- A cast wall, 14 mm thick, has a 34 mm through hole. Right behind it a crank turns 763 times a minute. This part must stop fingers from reaching the crank through the hole.
- Datum: the hole's centre, on the wall's rear face.
- The flat rear face extends 46 mm to one side, 54 mm to the other, 49 mm down and 34 mm up.
- The crank's nearest point sweeps past 11 mm behind that face, at up to 35 mm from the hole's axis.
- The wall may be drilled and tapped from behind, but not through: its front stays whole.
- Load: a finger's push of 100 N from the front.
- Oil mist; 120 needed a year.

With only 11 mm behind the wall, a flat plate is the natural answer. I cut it by laser from 1.9 mm DC01, which leaves 9 mm to the crank, and blacken it against rust under the oil mist.

It measures 72 × 48 mm. The height laps the 34 mm hole by 7 mm above and below. The width makes room for a screw on each side, 28 mm from the centre and so 11 mm from the hole's edge.

Two M4 button-head screws in 4.5 mm holes hold it from behind. Their heads are only 2.2 mm high, so they too stay clear of the crank, and nobody can undo them from the front. Corners of 6 mm radius leave no sharp points for the fitter.

The model, in FreeCAD:

```python
"""Beam baffle. Behind the beam's hole it keeps fingers from the feed crank"""

import FreeCAD as App
import Part
from FreeCAD import Vector

SHEET = 1.9
CLEAR = {3: 3.4, 4: 4.5, 5: 5.5, 6: 6.6, 8: 9, 10: 11, 12: 13.5, 16: 17.5}
BAFFLE_SIZE = (72, 48)
BAFFLE_SCREWS = [(-28, 0), (28, 0)]

baffle = Part.makeBox(
    BAFFLE_SIZE[0], BAFFLE_SIZE[1], SHEET,
    Vector(-BAFFLE_SIZE[0] / 2, -BAFFLE_SIZE[1] / 2, 0),
)
corners = [e for e in baffle.Edges if e.BoundBox.ZLength > SHEET / 2]
baffle = baffle.makeFillet(6, corners)

for x, y in BAFFLE_SCREWS:
    baffle = baffle.cut(Part.makeCylinder(CLEAR[4] / 2, SHEET + 2, Vector(x, y, -1)))

result = baffle
Part.show(result)
```
